Four pillars hold a drone's two hub plates apart near the edge of the upper plate's hatch, and carry the electronics deck. They stand at x = ±88.3, y = ±51 mm from the hub's centre.

With the lower plate's top as z = 0, the upper plate's underside is at z = 46. Both plates are 2 mm thick. The deck, also 2 mm, lies on the upper plate. All three have 3.4 mm holes on the pillar's axis. Deck and electronics together put less than 4 N on each pillar at full thrust with an empty tank.

The deck must come off from above while the pillar stays on the lower plate. The hub is sealed against spray. Yearly need: 600.

With less than 4 N to carry, the pillar's length matters more than its strength: it sets the 46 mm between the plates. A piece of 6 mm 6061 bright bar, faced at both ends on the lathe, gives that directly and needs no work on its outside. Inside a sealed hub it can stay bare.

Each end is tapped M3, 9 mm deep. An M3 x 10 screw through the lower plate enters 8 mm, and an M3 x 12 through deck and upper plate enters 8 mm too, so neither bottoms. Separate threads let the deck come off while the lower screw keeps the pillar in place. About 25 mm of solid bar remains between the two holes. A 0.3 mm chamfer takes the burr off each end, so the pillar stands square on the plate.

CAD program (OpenSCAD, mm):

```openscad
// Pillar.

$fn = 96;

PITCH = 0.5;  // M3
HUB_GAP = 46;
SPACER_D = 6;
PILLAR_THREAD = 9;
eps = 0.01;

// A cylinder whose outer edges are chamfered.
module chamfered_cylinder(r, h, edge = 0.3) {
    rotate_extrude()
        polygon([[0, 0], [r - edge, 0], [r, edge], [r, h - edge], [r - edge, h], [0, h]]);
}

// A blind tapped hole, down from the origin: the thread, then the tap drill's run-out and point.
module tap(m, pitch, depth) {
    core = (m - pitch) / 2;
    drilled = depth + 2 * pitch;
    rotate_extrude()
        polygon([
            [0, eps], [m / 2, eps], [m / 2, -depth],
            [core, -depth], [core, -drilled], [0, -drilled - 0.36 * core]
        ]);
}

difference() {
    chamfered_cylinder(SPACER_D / 2, HUB_GAP);
    translate([0, 0, HUB_GAP]) tap(3, PITCH, PILLAR_THREAD);
    mirror([0, 0, 1]) tap(3, PITCH, PILLAR_THREAD);
}
```
